A display sits in a window of a plastic console, its bezel outside on a foam gasket. It has to be held from behind, by one part at its left end and one at its right. Datum: middle of the display's back face; z toward the operator.

- Display body: 232 × 166 mm, 28 mm deep. Each end has two M4 threads, 9 mm deep, at x = 106, y = ±50.
- Console: 4 mm ABS with a 234 × 168 mm window. Its inner face must end up at z = 22.6, where the gasket is squeezed from 2 to 1.4 mm. Tightening further must not crush the gasket.
- Load: a 50 N pull on the bezel, which one part may have to take alone.
- Nothing limits the room beside or behind the display.
- 300 parts a year.

An angle can set the gasket's squeeze by its own height. Its foot lies on the display's back, and its leg stands on the console's inner face. The screws draw the display back until the foot seats. With the leg 22.6 mm high, the gasket then stands at 1.4 mm however hard the screws are turned.

The angle is laser-cut from 1.2 mm galvanised sheet and bent once. Its leg stands at x = 122.8 to 124, beyond the window's edge at 117, so it bears on solid console and clears the body by 6.8 mm.

It is 130 mm long, which takes both screws and spreads the load on the plastic. A 50 N pull acts about 17 mm from the screws. That is 0.87 N m on 29 mm³ between the holes, or 30 MPa. Two 4.5 mm holes are the only other features, and the same part serves both ends.

CAD program (build123d, mm):

```python
"""Screen clamp."""

from build123d import *

DOWN = (0, 0, -1)
CLEAR = {3: 3.4, 4: 4.5, 5: 5.5, 6: 6.6, 8: 9, 12: 13.5}


def corners(x, y):
    return [(-x, -y), (x, -y), (x, y), (-x, y)]


COVER_T = 1.2
COVER_BEND = 1.5
CONSOLE_T = 4
SCREEN_BODY = (232, 166, 28)
SCREEN_SCREWS = corners(106, 50)
CLAMP_L = 130
CLAMP_X = 124
SCREEN_LIFT = 1.4


def folded(points, t, r, plane):
    """The section of a bent sheet: one face runs through the points, and the metal lies to its left."""
    line = [Vector(p) for p in points]
    ways = [(b - a).normalized() for a, b in zip(line, line[1:])]
    lefts = [Vector(-w.Y, w.X) for w in (ways[0], *ways, ways[-1])]
    other = [p + (a + b) * t / (1 + a.dot(b)) for p, a, b in zip(line, lefts, lefts[1:])]
    with BuildSketch(plane) as sketch:
        with BuildLine():
            Polyline(*line, *other[::-1], close=True)
        make_face()
        for k in range(1, len(line) - 1):
            turns_left = ways[k - 1].cross(ways[k]).Z > 0
            for point, radius in ((line[k], r + t * turns_left), (other[k], r + t * (not turns_left))):
                fillet(sketch.vertices().sort_by_distance(point)[0], radius)
    return sketch.sketch


def pierce(d, points, along, t):
    add([Solid.make_cylinder(d / 2, t + 1, Plane(point, z_dir=along).offset(-0.5)) for point in points], mode=Mode.SUBTRACT)


reach = SCREEN_BODY[2] - CONSOLE_T - SCREEN_LIFT
with BuildPart() as part:
    extrude(folded([(SCREEN_SCREWS[1][0] - 8, -COVER_T), (CLAMP_X, -COVER_T), (CLAMP_X, reach)], COVER_T, COVER_BEND, Plane.XZ), CLAMP_L / 2, both=True)
    pierce(CLEAR[4], [(x, y, 0) for x, y in SCREEN_SCREWS if x > 0], DOWN, COVER_T)

result = part.part
```
